A toy robot's track is driven by a small brushed motor through a gear train. This part is the first gear, on the motor's shaft.

- Shaft: 2 mm, with a straight knurl of 12 ribs, 2.05 mm over the ribs and 1.85 mm in the grooves. The knurl runs from 2.2 to 9.0 mm off the motor's mounting face.
- Mating wheel: acetal, 36 teeth, module 0.5, 20°, profile shift −0.35, already thinned for backlash. Its teeth lie 2.7 to 4.2 mm off the mounting face, at 11.3 mm centres.
- Reduction: 4:1.
- Fitting: motor and gear go in together, endwise, through a 6.25 mm hole in a plate that ends 2.0 mm off the mounting face. The teeth must find the wheel unseen.
- Load: up to 1.65 N mm, at up to 13,000 rpm, in grease.
- 200,000 a year.

4:1 against 36 teeth means nine teeth. So few would be badly undercut, so I shift the profile by +0.35, which thickens the roots and balances the wheel's −0.35. The tip diameter comes to 5.8 mm and passes the 6.25 mm hole with 0.2 mm a side.

It is moulded in PA6, because nylon against acetal wears better than acetal on itself. The tooth force is small: 1.65 / 2.25 = 0.7 N.

The teeth are 2.7 mm long, from 2.2 to 4.9 mm off the mounting face, and overlap the wheel by 0.5 mm at one end and 0.7 mm at the other. The leading end has a 0.4 mm bevel, so the teeth slip into the wheel during blind assembly.

The bore is a plain 1.97 mm. The knurl's ribs bite 0.04 mm deep all round and carry the torque, so it needs neither a flat nor glue. Nearly 0.8 mm of wall remains under the tooth roots.

The part in build123d (millimetres):

```python
"""Motor pinion. z runs along the shaft, away from the motor, whose mounting face is at z = 14.5."""

import math
from build123d import *

CASE_X = 27.9
LEAD_IN = 0.4
MODULE = 0.5
PINION_TEETH = 9
ADDENDUM = 0.95
SHIFT = 0.35
BACKLASH = 0.11
PINION_X = (16.7, 19.4)
PINION_BORE = 1.97
MIN_Z = (Align.CENTER, Align.CENTER, Align.MIN)


def polar(radius, degrees):
    return radius * math.cos(math.radians(degrees)), radius * math.sin(math.radians(degrees))


def turned(profile, axis=Axis.Z):
    """A body of revolution from (radius, place along the axis) corners."""
    with BuildPart() as body:
        with BuildSketch(Plane.XZ):
            Polygon(*(p if axis == Axis.Z else p[::-1] for p in profile), align=None)
        revolve(axis=axis)
    return body.part


def gear_outline(teeth, shift, module=MODULE):
    """Involute teeth of 20 degrees, the first on +x."""
    pitch, pressure = module * teeth / 2, math.radians(20)
    base, tip, root = pitch * math.cos(pressure), pitch + module * (ADDENDUM + shift), pitch - module * (1.3 - shift)
    involute = lambda angle: math.tan(angle) - angle
    thick = module * (math.pi / 2 + 2 * shift * math.tan(pressure)) - BACKLASH * (shift <= 0)
    half = lambda r: math.degrees(thick / (2 * pitch) + involute(pressure) - involute(math.acos(min(base / r, 1))))
    flank = [max(base, root), (max(base, root) + tip) / 2, tip]
    with BuildSketch() as outline:
        with BuildLine():
            for k in range(teeth):
                mid, following = 360 * k / teeth, 360 * (k + 1) / teeth
                for side in (-1, 1):
                    ThreePointArc(*(polar(r, mid + side * half(r)) for r in flank))
                    if root < base:
                        Line(polar(root, mid + side * half(base)), polar(base, mid + side * half(base)))
                Line(polar(tip, mid - half(tip)), polar(tip, mid + half(tip)))
                Line(polar(root, mid + half(root)), polar(root, following - half(root)))
        make_face()
    return outline.sketch


tip = MODULE * (PINION_TEETH / 2 + ADDENDUM + SHIFT)
with BuildPart() as gear:
    extrude(Plane.XY.offset(PINION_X[0]) * gear_outline(PINION_TEETH, SHIFT), PINION_X[1] - PINION_X[0])
    with Locations((0, 0, PINION_X[1])):  # the teeth are bevelled, to find their way into the wheel
        add(turned([(tip - LEAD_IN, 0), (tip + LEAD_IN, -2 * LEAD_IN), (tip + LEAD_IN, 0)]), mode=Mode.SUBTRACT)
    Cylinder(PINION_BORE / 2, CASE_X, align=MIN_Z, mode=Mode.SUBTRACT)

result = gear.part
```
